This part closes the inlet end of a two-screw vacuum pump and leads gas from a port on top into both screw bores. Datum: the joint with the housing is x = 0, the shafts' plane z = 0, and the cover lies towards −x.
- Housing face: plain, with two 130 mm bores at y ±50. Eight M8 threads lie on a 79 mm radius about the bores' centres, at ±30° and ±90° from the outward direction. The seal is a 3 mm cord.
- Inlet flange: vertical, at x −38, y 0. It has an M58 × 1.5 thread 12 mm long below a shoulder at z 115, and above that a 61.9 mm body with its own O-ring.
- A 56 mm screen, 0.5 thick, lies under the flange's nose on a ledge at z 97. The way below is 50 mm.
- Room: x to −76, y ±145, z −89 to 128.
- Load: full vacuum, and 5 kg of pipe on the flange.
- 1,000 a year.

The cover must be tight, stiff and roomy inside, with one port at a right angle to the joint. That is a cored shape, so I sand-cast it in iron, joint face down, and machine only the joint, the bolt holes with their seats, and the inlet's socket with the boss's top.

One core forms the plenum, an oval of 60 mm radius and 60 mm deep, together with the 50 mm inlet way. The end wall is 12 mm thick. As a long clamped plate 110 mm wide it sees 0.5 × 0.1 × (110/12)² = 4.2 MPa under vacuum.

The inlet stands in a 72 mm boss. Its flanks have 1.5° of draft and run out to the joint, where the mould parts, so it needs no loose piece. Its top is drawn finished, without draft: the casting needs stock there with the same 1.5°, 2 mm thicker at the joint than at the back, which is milled off. Where walls meet on the outside, the corners have 3 mm radii.

The housing's face is plain, so the seal groove is here, on a 70 mm radius between bores and bolts. It is 2.3 mm deep and squeezes the cord by 23%. The 20 mm flange is spot-faced 2 mm deep under the bolts, because its back is left as cast.

The part in CadQuery (millimetres):

```python
"""Inlet cover."""

import cadquery as cq
from math import cos, radians, sin, tan

INLET_X = 40
INLET_BODY_D = 62
INLET_BORE = 50
AXIS_Z, CENTRES = 170, 100
HALF = CENTRES / 2
COVER_X = 78
BODY_R = 88
SEAL_R = 70
NECK_R = 71
PLENUM_R = 60
BOLT_R = 79
FLANGE_T = 18
COVER_DEPTH = 72
COVER_WALL = 12
COVER_TAPER = 5
DRAFT, CAST_R = 1.5, 3  # of the sand castings: degrees, and the radius in their corners
SPOT_D, SPOT_DEPTH = 15, 2  # spot faces under the bolts' heads
INLET_BOSS_D, INLET_BOSS_Z, INLET_SEAT_Z, INLET_THREAD, INLET_THREAD_L = 72, 295, 285, 58, 12


def rim(side, angle, radius=BOLT_R):
    """y and z, from the pump's middle, of a place round the near (-1) or far (1) shaft."""
    return side * (HALF + radius * cos(radians(angle))), radius * sin(radians(angle))


BODY_BOLTS = [rim(s, a) for s in (-1, 1) for a in (-90, -30, 30, 90)]
FINE_PITCH = 1.5
RELIEF_W = 3
GROOVE_W, GROOVE_DEPTH = 4, 2.3  # for a cord of 3, ISO 3601-2
LEAD_IN = 1.5  # depth of the 30 degree chamfers that O-rings pass
LEAD_IN_D = 2 * LEAD_IN * tan(radians(30))
CLEAR = {3: 3.4, 4: 4.5, 5: 5.5, 6: 6.6, 8: 9, 10: 11}
PY = (0, 1, 0)
NX = (-1, 0, 0)


def oval(radius, x, length, taper):
    """The pump's outline round both shafts, from x back along the axis."""
    return (
        cq.Workplane(cq.Plane((x, 0, 0), PY, NX))
        .slot2D(CENTRES + 2 * radius, 2 * radius)
        .extrude(length, taper=taper)
    )


BODY_SEAL = (CENTRES + 2 * SEAL_R, 2 * SEAL_R)
INLET_MOUTH = (INLET_X - COVER_X, 0, INLET_BOSS_Z - AXIS_Z)
INLET_SEAT_DEPTH, INLET_WAY_DEPTH = INLET_BOSS_Z - INLET_SEAT_Z, 95
INLET_THREAD_END = INLET_SEAT_DEPTH + INLET_THREAD_L + RELIEF_W
INLET_SOCKET = [(INLET_BODY_D + LEAD_IN_D, 0), (INLET_BODY_D, LEAD_IN), (INLET_BODY_D, INLET_SEAT_DEPTH), (INLET_THREAD, INLET_SEAT_DEPTH),
                (INLET_THREAD, INLET_THREAD_END), (INLET_THREAD - FINE_PITCH, INLET_THREAD_END),
                (INLET_THREAD - FINE_PITCH, INLET_THREAD_END + RELIEF_W), (INLET_BORE, INLET_THREAD_END + RELIEF_W)]


def plenum():
    inlet_way = cq.Workplane("XY", origin=INLET_MOUTH).circle(INLET_BORE / 2).extrude(-INLET_WAY_DEPTH)
    return (
        oval(PLENUM_R, 0, COVER_DEPTH - COVER_WALL, COVER_TAPER)
        .faces("<X").edges().fillet(5)
        .union(inlet_way)
    )


def run_out_to_joint(d):
    """A circle round the inlet's axis, with drafted flanks that reach the joint face, where the mould parts."""
    x = INLET_MOUTH[0]
    flank_x = x - d / 2 * sin(radians(DRAFT))
    flank_y = d / 2 * cos(radians(DRAFT))
    foot = flank_y - flank_x * tan(radians(DRAFT))
    return (
        cq.Workplane("XY", origin=(0, 0, INLET_MOUTH[2]))
        .moveTo(flank_x, -flank_y)
        .lineTo(0, -foot)
        .lineTo(0, foot)
        .lineTo(flank_x, flank_y)
        .threePointArc((x - d / 2, 0), (flank_x, -flank_y))
        .close()
    )


def inlet_cover_casting():
    tower_chamfer = 5
    tower = (
        run_out_to_joint(INLET_BOSS_D)
        .extrude(-(INLET_WAY_DEPTH + COVER_WALL))
        .faces("<Z").edges().chamfer(tower_chamfer)
    )
    chamfer_top = INLET_MOUTH[2] - INLET_WAY_DEPTH - COVER_WALL + tower_chamfer
    back = -FLANGE_T - SPOT_DEPTH
    neck_foot = cq.selectors.BoxSelector(
        (back - 0.1, -HALF - NECK_R - 2, -NECK_R - 2),
        (back + 0.1, HALF + NECK_R + 2, NECK_R + 2),
        boundingbox=True,
    )
    tower_foot = cq.selectors.BoxSelector(
        (-COVER_DEPTH - 3, -HALF + 5, 10), (1, HALF - 5, BODY_R + 10), boundingbox=True
    )
    return (
        oval(BODY_R, 0, FLANGE_T + SPOT_DEPTH, DRAFT)
        .union(oval(NECK_R - 1, -FLANGE_T, COVER_DEPTH - FLANGE_T, COVER_TAPER))
        .faces("<X").edges().fillet(5 + COVER_WALL)
        .edges(neck_foot).fillet(CAST_R)
        .union(tower)
        # a casting wants its inside corners rounded; the top edge of the tower's chamfer stays sharp
        .edges(tower_foot)
        .filter(lambda e: abs(e.Center().z - chamfer_top) > 0.01)
        .fillet(CAST_R)
    )


socket = (
    cq.Workplane("XZ", origin=INLET_MOUTH)
    .polyline([(0, 0), *[(d / 2, -depth) for d, depth in INLET_SOCKET], (0, -INLET_SOCKET[-1][1])])
    .close()
    .revolve(360, (0, 0, 0), (0, 1, 0))
)

# for an O-ring, sunk behind the joint face
seal_length, seal_width = BODY_SEAL
groove = (
    cq.Workplane("YZ")
    .slot2D(seal_length + GROOVE_W, seal_width + GROOVE_W)
    .slot2D(seal_length - GROOVE_W, seal_width - GROOVE_W)
    .extrude(-GROOVE_DEPTH)
)

bolt_holes = cq.Workplane("YZ").pushPoints(BODY_BOLTS).circle(CLEAR[8] / 2).extrude(-FLANGE_T)
spot_faces = (
    cq.Workplane("YZ", origin=(-FLANGE_T, 0, 0))
    .pushPoints(BODY_BOLTS)
    .circle(SPOT_D / 2)
    .extrude(-(SPOT_DEPTH + CAST_R))
)

result = (
    inlet_cover_casting()
    .cut(plenum())
    .cut(socket)
    .cut(groove)
    .cut(bolt_holes)
    .cut(spot_faces)
)
```
